Needed: the outboard half of the cover on a robot's right upper arm. Origin: the shoulder centre, with the arm hanging.

- It is screwed to a frame plate whose outside face is 37 outboard, with M4 threads 122 and 222 below, on the centre line.
- The elbow axis lies 340 below. Its drive, 56 mm across, reaches 73 outboard, and a plug and cable rise from it.
- The forearm folds 120° forward. A rubber flap over that gap spans 46 inboard to 39 outboard, from 230 below downward.
- At the top, 82 below, a 74 mm round drive housing passes through.
- The inboard half of the cover meets it 8 inboard of centre down to 108 below, and 6 outboard of centre from 122 below.
- Stay within 90 mm outboard, so that the robot passes doors.
- It is bumped in falls and taken off for service from outside. Gloss white, two a year.

Most of the arm could be slim, but the elbow's drive reaches 73 mm outboard. A cover wide enough for it all the way up would look and weigh more than it need. I keep the upper part at about 69 mm and let a domed swelling rise over the drive to 81 mm. Inside its 2.5 mm wall, 5.5 mm remains to the drive's cap.

That shape is printed in PA12 powder and painted; a mould makes no sense for two a year.

The lower end is rounded, about 50 mm from the elbow axis. The front is open below 229 mm, so the forearm can fold and the flap lies in the gap. The top is cut out to 78 mm round its side of the 74 mm housing.

The edge toward the inboard half is stepped, following its line with a 0.4 mm seam. Two hollow pillars, about 30 mm long, stand on the frame plate, and M4 × 10 screws go in from outside. The cover comes off without touching the elbow.

CAD program (CadQuery, mm):

```python
"""Right outer arm cover."""

import math
import cadquery as cq

UPPER_ARM = 340
PLATE = 8
CLEARANCE = 4.5  # of an M4
CAP_HEAD = 7
RING = 70  # outside of bearing and circular spline
MOUNT = 36
ELBOW_OUT = -7
WALL = 2.5
SEAM = 0.4
ARM_SKIN = ((-392, -54, 64, -45, 45, 3.6, 0), (-340, -55, 65, -49, 49, 3.6, 0), (-250, -56, 66, -51, 51, 3.6, 0),
            (-130, -56, 69, -52, 52, 3.6, 0), (-82, -55, 67, -50, 50, 3.6, 0))
ARM_SEAM, ELBOW_WINDOW, ELBOW_WINDOW_TOP = ((-8, 0), (-8, -108), (6, -122), (6, -400)), (-47, 40), -243
ARM_BEVEL = ((-62, -5), (-8, 0), (72, -11))  # of the upper arm's front edge: x, and how far forward it lies there
ELBOW_SKIN = ((-388, 24, 80, -38, 38, 3.6, 0), (-340, 24, 81, -39, 39, 3.6, 0), (-300, 24, 81, -38, 38, 3.4, 0), (-240, 24, 79, -36, 36, 3, 0))


def running(steps):
    """The running total of the steps, from 0."""
    totals = [0]
    for step in steps:
        totals.append(totals[-1] + step)
    return totals


def reached(totals, s):
    """Index of the last total that is not beyond s."""
    return sum(total <= s for total in totals) - 1


def section(z, x0, x1, y0, y1, n, mid):
    """One row's outline: two super-elliptic arcs that meet on the widest line."""
    x, half, arcs = (x0 + x1) / 2, (x1 - x0) / 2, []
    for depth in (y1 - mid, y0 - mid):
        turns = [k * math.pi / 200 for k in range(201)]
        fine = [cq.Vector(x + half * math.copysign(abs(math.cos(t)) ** (2 / n), math.cos(t)), mid + depth * round(math.sin(t), 12) ** (2 / n), z) for t in turns]
        run = running((b - a).Length for a, b in zip(fine, fine[1:]))
        points = [fine[0]]
        for k in range(1, 12):
            s = run[-1] * k / 12
            i = reached(run, s)
            points.append(fine[i] + (fine[i + 1] - fine[i]) * ((s - run[i]) / (run[i + 1] - run[i])))
        points.append(fine[-1])
        ways = [cq.Vector(0, math.copysign(run[-1] / 12, way * depth), 0) for way in (1, -1)]
        arcs.append(cq.Edge.makeSpline(points, tangents=ways, parameters=list(range(13)), scale=False))
    return cq.Wire.assembleEdges(arcs)


def rounded_end(row, depth, how):
    """Rows that close an end over that depth, as a "dome" or "flat" with a rounded edge."""
    z, x0, x1, y0, y1, n, mid = row
    x, rows = (x0 + x1) / 2, []
    for f in (0.12, 0.2, 0.3, 0.4, 0.5, 0.6, 0.7, 0.8, 0.87, 0.93, 0.97, 0.99, 1):
        k, edge = (f, 0) if how == "dome" else (1, abs(depth) * (1 - f))
        rows.append((z + depth * (1 - math.sqrt(1 - f * f)), x + (x0 - x) * k + edge, x + (x1 - x) * k - edge, mid + (y0 - mid) * k + edge, mid + (y1 - mid) * k - edge, n, mid))
    return rows


def evened(rows, count):
    """Rows at even steps, on curves that pass through the given ones without overshoot."""
    steps = [math.hypot(b[0] - a[0], max(abs(v - u) for u, v in zip(a[1:5], b[1:5]))) for a, b in zip(rows, rows[1:])]
    rates = [[(v - u) / h for u, v in zip(a, b)] for a, b, h in zip(rows, rows[1:], steps)]
    slopes = [rates[0], *([2 * p * q / (p + q) if p * q > 0 else 0 for p, q in zip(a, b)] for a, b in zip(rates, rates[1:])), rates[-1]]
    starts, even = running(steps), []
    for i in range(count):
        s = i * starts[-1] / (count - 1)
        k = min(reached(starts, s), len(steps) - 1)
        t, h = (s - starts[k]) / steps[k], steps[k]
        even.append([(1 + 2 * t) * (1 - t) ** 2 * a + t * (1 - t) ** 2 * h * p + t * t * (3 - 2 * t) * b + t * t * (t - 1) * h * q for a, b, p, q in zip(rows[k], rows[k + 1], slopes[k], slopes[k + 1])])
    return even


def skin(rows, inset=0, bottom=None, top=None):
    """The solid through the rows, less the inset all round. An end is (depth, how) or open; the further in, the further it runs past an open end."""
    def slope(k, i):
        a, b = rows[max(k - 1, 0)], rows[min(k + 1, len(rows) - 1)]
        return (b[i] - a[i]) / (b[0] - a[0])

    laid = [(r[0], *(r[i] + inset * math.hypot(1, slope(k, i)) * (1 if i % 2 else -1) for i in range(1, 5)), *r[5:]) for k, r in enumerate(rows)]
    for way, end in ((1, bottom), (-1, top)):
        first, *rest = laid[::way]
        first = (first[0] + way * (inset if end else -0.2 * inset), *first[1:])
        laid = [*(rounded_end(first, way * (end[0] - inset), end[1]) if end else [first]), *rest][::way]
    return cq.Workplane(obj=cq.Solid.makeLoft([section(*row) for row in evened(laid, 24)]))


def prism(points, ys):
    """An outline seen from the front, drawn through from one y to another."""
    return cq.Workplane("XZ", origin=(0, ys[0], 0)).polyline(points).close().extrude(ys[0] - ys[1])


def arm_bevel(inset):
    wedge = ((-56, -121), (-38, -71), (-90, -71), (-90, -121))
    wires = [cq.Wire.makePolygon([cq.Vector(x, y + forward + inset, z) for y, z in wedge], close=True) for x, forward in ARM_BEVEL]
    return cq.Workplane(obj=cq.Solid.makeLoft(wires, True))


ARM_PLATE_X = ELBOW_OUT + MOUNT
HEAD_X = ARM_PLATE_X + PLATE + 3  # where the screws' heads bear
GRIP = 3
SINK = 40
WELL = math.ceil(2 * CAP_HEAD + 1) / 2
SCREWS = [(0, -122), (0, -222)]


def rods(d, x0, x1):
    """Cylinders on the cover's screws, from one x to another."""
    return cq.Workplane("YZ", origin=(x0, 0, 0)).pushPoints(SCREWS).circle(d / 2).extrude(x1 - x0)


# the outer half of the upper arm's cover swells over the elbow's drive
x0, x1 = ELBOW_WINDOW
body, room = (skin(ARM_SKIN, inset, top=(12, "flat")).cut(arm_bevel(inset)) for inset in (0, WALL))

elbow_end = (
    cq.Workplane("YZ", origin=(0, 0, -UPPER_ARM))
    .center(0, -30)
    .rect(120, 60)
    .extrude(100, both=True)
    .cut(cq.Workplane("YZ", origin=(0, 0, -UPPER_ARM)).circle(50).extrude(100, both=True))
)

# pillars in the cover that stand on what its screws go into
posts = rods(WELL + 4, HEAD_X - GRIP, HEAD_X + 150)

left = (
    body.cut(elbow_end)
    .union(skin(ELBOW_SKIN, 0, (16, "flat"), (38, "dome")))
    .cut(skin(ELBOW_SKIN, WALL, (16, "flat"), (38, "dome")).cut(posts))
    .cut(room.cut(posts))
    .intersect(prism([*((x + SEAM / 2, z) for x, z in ARM_SEAM), (100, -400), (100, 0)], (-60, 60)))
    .cut(cq.Workplane("XY", origin=(0, 0, -90)).circle((RING + 8) / 2).extrude(20))
)

window = prism([(x0, -420), (x1, -420), (x1, ELBOW_WINDOW_TOP + 14), (x0, ELBOW_WINDOW_TOP + 14)], (-70, 0))
left = left.cut(window.edges("|Y").fillet(20))

# the back ends in a blunt edge
back = prism([(-32, -420), (42, -420), (42, -UPPER_ARM - 12), (-32, -UPPER_ARM - 12)], (40, 70))
left = left.cut(back.edges("|Y").fillet(8))

# clearance holes, with their counterbores
left = left.cut(rods(CLEARANCE, HEAD_X - GRIP, HEAD_X + 1)).cut(rods(WELL, HEAD_X, HEAD_X + SINK))

result = left.mirror("YZ")
```
